After a dumpling is pressed, dough can hold the two folded halves of its mould together. This fixed part must part them as the mould passes on a turning table.

Datum: a point on the mould circle, radius 260 mm, at the height of the moulds' hinges.

- Each half carries an upright bronze pin, 13 mm across. The pins' facing sides stand about 20 mm either side of the circle, and their tips reach 66 mm up.
- The mould halves themselves reach 31 mm up, and 35 mm as they tip open, and must pass underneath.
- Push each pin out to at least 30 mm from the circle, without a jolt.
- A flat arm, 6 mm thick, passes overhead with its underside at 72 mm. It has two 6.6 mm holes, 4 mm before and 26 mm beyond the datum along the travel, both 2 mm inward of it.
- 83 passes a minute, with flour and dough about; no lubricant.
- 40 a year.

Two pins must move apart smoothly, so the part is a plough that enters between them. Its nose has a 4 mm radius and lies near the mould circle. Plain straight flanks, rounded only near the nose where no pin touches them, would strike the pins at about 20°, which is a jolt. So each flank starts along the pins' path, 20 mm from the circle, and swings out to 35 mm through a hollow 60 mm radius and then a rounded one, which takes 56 to 60 mm of the length. A pin that stands half a millimetre further out still meets the hollow at less than 9°. The tail is about 70 mm wide.

The flanks aren't symmetrical about a straight line. The circle curves inward along the plough's length, so the tail leans inward with it.

Acetal slides dry on bronze and doesn't mark the pins. The plough is milled from plate, 32 mm high. Hung from the arm, its underside is 40 mm above the hinges, 9 mm clear of the closed mould halves and 5 mm clear as they tip open, and it overlaps the pins by 26 mm. Two M6 threads in the top take screws through the arm, with 19 mm of engagement in the soft plastic.

The model, in CadQuery:

```python
"""Die opener. The origin lies on the mould circle at floor level, 880 under the moulds' hinges; x points outward and y along the travel."""

import math
import cadquery as cq

PITCH = 1  # ISO 261, coarse, M6

STAY_TOP = 952
OPENER_ARM_T = 6
OPENER_LOW = 920
SCREW_D, SCREW_LENGTH = 6, 25
OPENER_SCREWS = [(-2, y) for y in (-4, 26)]

# each flank starts along the pins' path, 20 from the mould circle, and swings out to 35
# a third number at a corner is its radius
outline = [(-3, -48, 4), (18.5, -30, 12), (20, -10, 60), (35, 19, 60), (32, 44, 6), (-39, 42, 6), (-36, 24, 60), (-20, -5, 60), (-21.5, -30, 12)]

plough = (
    cq.Workplane("XY", origin=(0, 0, OPENER_LOW))
    .polyline([(x, y) for x, y, radius in outline])
    .close()
    .extrude(STAY_TOP - OPENER_LOW)
)
for x, y, radius in outline:
    corner = cq.selectors.NearestToPointSelector((x, y, (OPENER_LOW + STAY_TOP) / 2))
    plough = plough.edges("|Z").edges(corner).fillet(radius)

# Tapped holes, which run on past the screw's tip.
tap_depth = SCREW_LENGTH + math.ceil(3.5 * PITCH) - OPENER_ARM_T
plough = (
    plough.faces(">Z")
    .workplane(origin=(0, 0, STAY_TOP))
    .pushPoints(OPENER_SCREWS)
    .hole(SCREW_D, tap_depth)
)

result = plough
```
